- Carries one three-pole fused knife switch, 400 V, as a unit that is built on a bench and then screwed into a cabinet.
- Datum: the switch's middle line, the level of its shaft, and the front face of two cabinet rails.
- Rails: M8 threads 118 mm either side of the middle, at +55 and −135 mm.
- Insulators: M8 studs 10 mm long, 40 mm across, in three columns 80 mm apart, at +110, 0, −80, −190 and −240 mm. Behind them 30 mm is free between the rails.
- Shaft: 20 mm in diameter, horizontal, 105 mm in front of the rails. It needs a bearing at each end, outside the poles; a crank starts 152.4 mm from the middle.
- The next switch's middle is 314 mm away.
- Load: 1620 N from the crank at mid-stroke, mainly toward or away from the rails.
- 400 a year.

Fifteen insulators and two shaft bearings must keep their places to one another, so I make them all in one piece: 4.76 mm S235, laser-cut, bent twice, drilled, tapped and zinc plated.

The plate is 400 mm high, 25 mm past the outer insulator rows. The M8 studs screw straight into it, and their ends stand 5 mm out behind, in the free space between the rails.

Two ears, 50 mm wide, fold forward and carry the shaft in 20.3 mm holes. Their outer faces are 302 mm apart, which leaves 1.4 mm to the crank and 12 mm to the next switch.

The crank's 1620 N falls almost wholly on one ear. At the bend the lever is 7 mm: 1620 × 7.1 / 189 = 61 MPa. At the line of the rail screws it is 31 mm, and the load has spread at 45° from the ear's 50 mm to 97 mm: 1620 × 30.6 / 366 = 135 MPa.

The ear also stands between the rails, its middle 55 mm below the upper screws and 135 mm above the lower. At the ear's lower edge the plate takes 1620 × 55 / 190 × 110 = 51 600 Nmm. As the load is on a free edge, only about 0.4 of the 190 mm span works as width, 76 mm: 51 600 / 287 = 180 MPa. When the crank pulls away from the rails, this bends the plate the opposite way to the 135 MPa, and at the line of the rail screws both act: √(180² + 180 × 135 + 135²) = 274 MPa. That is the highest stress. S235 yields at 235 MPa, so the plate as drawn can stay bent there. It must be cut from S355MC instead, which folds at the same radius and yields at 355 MPa: a margin of 1.3.

CAD program (FreeCAD, mm):

```python
"""Switch base, drawn lying on its back: x = 0 is the switch's middle line, y points up from the shaft's level,
and z forward from the rails' front face. Names that end in _Y give the cabinet's depth, and those in _Z its height."""

import FreeCAD as App
import Part
from FreeCAD import Vector

X, Z = Vector(1, 0, 0), Vector(0, 0, 1)
BOTH = (-1, 1)
PLATE = 4.76
THICK = 6.35
HOLE_M8 = 9
LV_WALL = 455
LEVER_Z = 1620
BAR_T = THICK
LV_RAIL_Z = (1485, 1675)
LV_RAIL_W = 30
STANDOFF_H = 40
POLE = 80
JAW_W = 30
JAW_AXIS = 54
SWITCH_HALF = 151
SWITCH_SCREW = 118
JAW_Z, NH_Z, NH_SPAN = 1730, 1485, 80 + JAW_W  # IEC 60269 size 2 base: jaws 80 apart inside
NH_TOP, NH_FOOT = NH_Z + NH_SPAN / 2, NH_Z - NH_SPAN / 2
SWITCH_Y = LV_WALL - LV_RAIL_W
BAR_Y = SWITCH_Y - PLATE - STANDOFF_H
SHAFT_Y = BAR_Y - BAR_T - JAW_AXIS
SHAFT_D = 20
TERMINAL_POST_Z = 1380
FEEDER_POSTS = (JAW_Z, LEVER_Z, NH_TOP, NH_FOOT, TERMINAL_POST_Z)


def holes(points, way, d, deep):
    return [Part.makeCylinder(d / 2, deep, Vector(*p), way) for p in points]


def trough_block(half, bottom, top, r):
    """A block along y, 50 long, with its two lower long edges rounded."""
    block = Part.makeBox(2 * half, 50, top - bottom, Vector(-half, -25, bottom))
    edges = [e for e in block.Edges
             if abs(e.CenterOfMass.y) < 1e-6 and e.CenterOfMass.z < (bottom + top) / 2]
    return block.makeFillet(r, edges)


posts = FEEDER_POSTS

flat, axis = SWITCH_HALF - 2 * PLATE, SWITCH_Y - SHAFT_Y
low, high = min(posts) - LEVER_Z - 25, max(posts) - LEVER_Z + 25

plate = Part.makeBox(2 * flat, high - low, PLATE, Vector(-flat, low, 0))
plate = plate.makeFillet(5, [e for e in plate.Edges if abs(e.CenterOfMass.z - PLATE / 2) < 1e-6])

# The folded channel: inside bend radius PLATE, outside 2 * PLATE
channel = trough_block(SWITCH_HALF, 0, axis + 20, 2 * PLATE).cut(
    trough_block(SWITCH_HALF - PLATE, PLATE, axis + 20, PLATE))

part = plate.fuse(channel).removeSplitter()
cutters = holes([(-SWITCH_HALF, 0, axis)], X, SHAFT_D + 0.3, 2 * SWITCH_HALF)
cutters += holes([(k * POLE, z - LEVER_Z, 0) for k in (-1, 0, 1) for z in posts], Z, 8, PLATE)
cutters += holes([(s * SWITCH_SCREW, z - LEVER_Z, 0) for s in BOTH for z in LV_RAIL_Z], Z, HOLE_M8, PLATE)

result = part.cut(cutters).removeSplitter()
Part.show(result)
```
